This end shield fixes a small servo motor to a machine and carries its front bearing. Distances run back from the mounting face.
- Machine side: 40 mm square; pilot 30 h7, 2.5 high; two M4 screws from behind on a 46 mm circle, on one diagonal.
- Bearing: 22 outside, from 1.2 to 7.2. A circlip turning with the shaft sweeps 16.2 diameter in front of it, from 0.2. The shaft is 10 in diameter up to 1.2 in front of the face, then 9.
- A plate of 31 diameter clamps the bearing from behind, with three M2 screws at 13 radius that reach 3.6 to 3.7 in.
- The motor's frame starts at 6 with a 34.5 H7 bore; the joint must keep out splashes. Two M2.5 bolts from behind, on a 47 mm circle on the other diagonal, end at 1.5.
- An insulating washer lies on the rear end, at 8.5.
- Bearing load: 169 N radial, 42 N forward, 98 N rearward.
- 18 W of heat passes to the machine.
- 30,000 a year.

The part must conduct heat, hold a bearing true to the pilot and be made 30,000 times a year: die-cast A380, turned on both sides.

The 22.02 mm seat ends on a shoulder with a 19 mm opening, which takes the forward load and clears the circlip. The shaft's opening is 12 mm, at least 1 mm clear of the shaft all round. The face round the seat lies at 7.0, 5.8 behind the shoulder, so every bearing stands 0.08 to 0.2 proud and the plate clamps the bearing, not the casting. A face at 7.16 would leave a bearing of the full 6 mm width 0.04 proud, but a 6900 bearing of the normal class may be up to 0.12 narrower: it would then lie 0.08 below the face, and the plate wouldn't clamp it.

A 34.48 mm spigot centres the frame. Its groove, 33 in diameter and 1.5 wide, takes a 1 mm O-ring.

Round the seat the casting would be 9.5 mm thick. Three curved pockets between the M2 threads leave 6 mm, which lowers the risk of shrinkage holes; their walls have 5° of draft. A relief 0.2 deep round the pilot's root lets a sharp-edged machine bore seat flat.

CAD program (CadQuery, mm):

```python
"""Front flange."""

import math
import cadquery as cq

SIDE = 40
CORNER_R = 2
MOUNT_CORNERS = [(-1, 1), (1, -1)]
TIE_CORNERS = [(1, 1), (-1, -1)]
DRAFT = 1.5
CORE_DRAFT = 5
CAST_R = 0.8
LEAD_IN = 0.3
M2 = 2
M2_PITCH = 0.4
TAP_RUN = 1.5 * M2_PITCH + 0.05  # drilled below the thread
FLANGE_T = 6
PILOT_D, PILOT_H = 30, 2.5
PILOT_RELIEF_W, PILOT_RELIEF_DEPTH = 0.9, 0.2
MOUNT_PCD, MOUNT_D, MOUNT_SINK_D = 46, 4.5, 5.1
MOUNT_AT = MOUNT_PCD / 2 * math.cos(math.radians(45))
TIE_PCD, TIE_D, TIE_SINK_D = 47, 2.5, 3.1
TIE_AT = TIE_PCD / 2 * math.cos(math.radians(45))
MOUNT_HOLES = [(sx * MOUNT_AT, sz * MOUNT_AT) for sx, sz in MOUNT_CORNERS]
TIE_HOLES = [(sx * TIE_AT, sz * TIE_AT) for sx, sz in TIE_CORNERS]
MOUTH_D = 12
MOUTH_CHAMFER = 0.2
FRONT_BEARING = (10, 22, 6, 13.8)  # 6900 ZZ: bore, outside, width, inner ring
FRONT_BEARING_Y = 1.2
FRONT_SEAT_D = 22.02  # H7, the retainer clamps the outer ring against its shoulder
RING_RELIEF_D, RING_RELIEF_DEPTH = 19, 1.5  # room for the circlip
RETAINER_D = 31
RETAINER_PLAY = 0.2
RETAINER_NIP = 0.2  # a bearing of the normal class may be 0.12 narrow
RETAINER_Y = FRONT_BEARING_Y + FRONT_BEARING[2]
FRONT_BOSS_END = RETAINER_Y - RETAINER_NIP
RETAINER_SCREWS = 3
RETAINER_SCREW_R = 13
RETAINER_THREAD_DEPTH = 4.5
FLANGE_WEB, FLANGE_POCKET_R, FLANGE_POCKET_W, FLANGE_POCKET_ARC = 3.5, 13.9, 2.4, 90
SPIGOT_PLAY = 0.02
SPIGOT_H = 2.5
FRONT_ORING_D = 33
ORING_GROOVE_W = 1.5
FRONT_BORE = 34.5
FRONT_SPIGOT_D = FRONT_BORE - SPIGOT_PLAY


def across(y):
    """The plane across the motor at y; its normal points to the shaft's tip."""
    return cq.Workplane("XZ", origin=(0, y, 0))


def polar(r, angle):
    return r * math.cos(math.radians(angle)), r * math.sin(math.radians(angle))


def round_piece(points):
    """A round piece about the Y axis, from the corners (r, y) of its half section."""
    return cq.Workplane("XY").polyline(points).close().revolve(360, (0, 0, 0), (0, 1, 0))


RETAINER_HOLES = [polar(RETAINER_SCREW_R, k * 360 / RETAINER_SCREWS) for k in range(RETAINER_SCREWS)]
BACK = (0, 1, 0)


def flange_pockets():
    """Cored between the retainer's screws"""
    inner, outer = FLANGE_POCKET_R - FLANGE_POCKET_W / 2, FLANGE_POCKET_R + FLANGE_POCKET_W / 2
    start, end = 180 - FLANGE_POCKET_ARC / 2, 180 + FLANGE_POCKET_ARC / 2
    pocket = (
        across(FRONT_BOSS_END)
        .moveTo(*polar(outer, start))
        .threePointArc(polar(outer, 180), polar(outer, end))
        .tangentArcPoint(polar(inner, end), relative=False)
        .threePointArc(polar(inner, 180), polar(inner, start))
        .tangentArcPoint(polar(outer, start), relative=False)
        .close()
        .extrude(FRONT_BOSS_END - FLANGE_WEB, taper=CORE_DRAFT)
        .faces("<Y")
        .edges()
        .fillet(CAST_R)
    )
    return [pocket.rotate((0, 0, 0), BACK, k * 360 / RETAINER_SCREWS) for k in range(RETAINER_SCREWS)]


seat_r, recess_r, top = FRONT_SEAT_D / 2, (RETAINER_D + RETAINER_PLAY) / 2, FLANGE_T + SPIGOT_H
relief_y, groove_y = FRONT_BEARING_Y - RING_RELIEF_DEPTH, FLANGE_T + ORING_GROOVE_W

outline = cq.Sketch().rect(SIDE, SIDE).vertices().fillet(CORNER_R).reset()
flange = cq.Workplane("ZX").placeSketch(outline).extrude(FLANGE_T, taper=DRAFT)

# pilot and its relief
flange = flange.union(round_piece([
    (0, -PILOT_H), (PILOT_D / 2 - LEAD_IN, -PILOT_H), (PILOT_D / 2, LEAD_IN - PILOT_H), (PILOT_D / 2, 0), (0, 0)]))
flange = flange.cut(
    cq.Workplane("ZX").circle(PILOT_D / 2 + PILOT_RELIEF_W).circle(PILOT_D / 2).extrude(PILOT_RELIEF_DEPTH)
)

# spigot with O-ring groove
flange = flange.union(round_piece([
    (0, FLANGE_T), (FRONT_ORING_D / 2, FLANGE_T), (FRONT_ORING_D / 2, groove_y), (FRONT_SPIGOT_D / 2, groove_y),
    (FRONT_SPIGOT_D / 2, top - LEAD_IN), (FRONT_SPIGOT_D / 2 - LEAD_IN, top), (0, top)]))

# shaft passage, bearing seat, and the retainer's recess and threads
flange = flange.cut(round_piece([
    (0, -PILOT_H), (MOUTH_D / 2 + MOUTH_CHAMFER, -PILOT_H), (MOUTH_D / 2, MOUTH_CHAMFER - PILOT_H), (MOUTH_D / 2, relief_y),
    (RING_RELIEF_D / 2, relief_y), (RING_RELIEF_D / 2, FRONT_BEARING_Y), (seat_r, FRONT_BEARING_Y),
    (seat_r, FRONT_BOSS_END - LEAD_IN), (seat_r + LEAD_IN, FRONT_BOSS_END),
    (recess_r, FRONT_BOSS_END), (recess_r, top - LEAD_IN), (recess_r + LEAD_IN, top), (0, top)]))
for pocket in flange_pockets():
    flange = flange.cut(pocket)
flange = (
    flange.copyWorkplane(cq.Workplane(cq.Plane((0, FRONT_BOSS_END, 0), (1, 0, 0), BACK)))
    .pushPoints(RETAINER_HOLES)
    .cboreHole(M2 - M2_PITCH, M2, RETAINER_THREAD_DEPTH, RETAINER_THREAD_DEPTH + TAP_RUN)
)
flange = (
    flange.copyWorkplane(across(0))
    .pushPoints(MOUNT_HOLES)
    .cskHole(MOUNT_D, MOUNT_SINK_D, 90)
    .pushPoints(TIE_HOLES)
    .cskHole(TIE_D, TIE_SINK_D, 90)
)

result = flange
```
